Two check valves in a chair's foot pump use the same seat, so we need 20,000 a year.

Each seat goes from above into a 10 mm bore in an iron body, down to a shoulder with an 8 mm hole. There is 6 mm of depth for it. A 6 mm steel ball closes it from below, pushed up by a light spring and by oil at 3.7 MPa, 5.5 MPa at proof. That pressure also tries to lift the seat off its shoulder.

In one of the valves, a 2.5 mm pin comes down through the seat and pushes the ball open to lower the chair. Oil then flows up past the pin. The seat must pass far more than the 0.65 mm orifice that controls the descent. The closed valve holds a seated customer, so it has to be tight.

Tightness rests on one narrow cone, so seat and outside are turned from C45 in one chucking. The outside is then ground to 10.03 mm for a press fit in the 10 mm bore. That fit alone must resist about 5.5 × 78.5 = 430 N at proof pressure; a thread would need sealing as well.

The 3.6 mm bore leaves 5.3 mm² around the pin, sixteen times the orifice's area, so the seat doesn't slow the descent.

At its lower end, a 45° cone widens the bore to 5 mm. A 6 mm ball touches a 45° cone on a circle of 4.24 mm, close to the middle of it. The cone is ground and lapped, then coined with a ball before the seat is pressed in, as it can't be reached from below afterwards. Whether it stays tight after pressing is to be tested.

The lower outside edge has a 0.7 mm chamfer to lead it into the bore.

CAD program (OpenSCAD, mm):

```openscad
// Valve seat.

$fn = 96;

SEAT_PRESS = 0.03;
SEAT_D = 10;
SEAT_L = 6;
SEAT_BORE = 3.6;
SEAT_CONE = 0.7;

module seat() {
    r_outer = (SEAT_D + SEAT_PRESS) / 2;
    r_bore = SEAT_BORE / 2;

    rotate_extrude()
        polygon([
            [r_bore + SEAT_CONE, 0],
            [r_outer - SEAT_CONE, 0],
            [r_outer, SEAT_CONE],
            [r_outer, SEAT_L],
            [r_bore, SEAT_L],
            [r_bore, SEAT_CONE]
        ]);
}

seat();
```
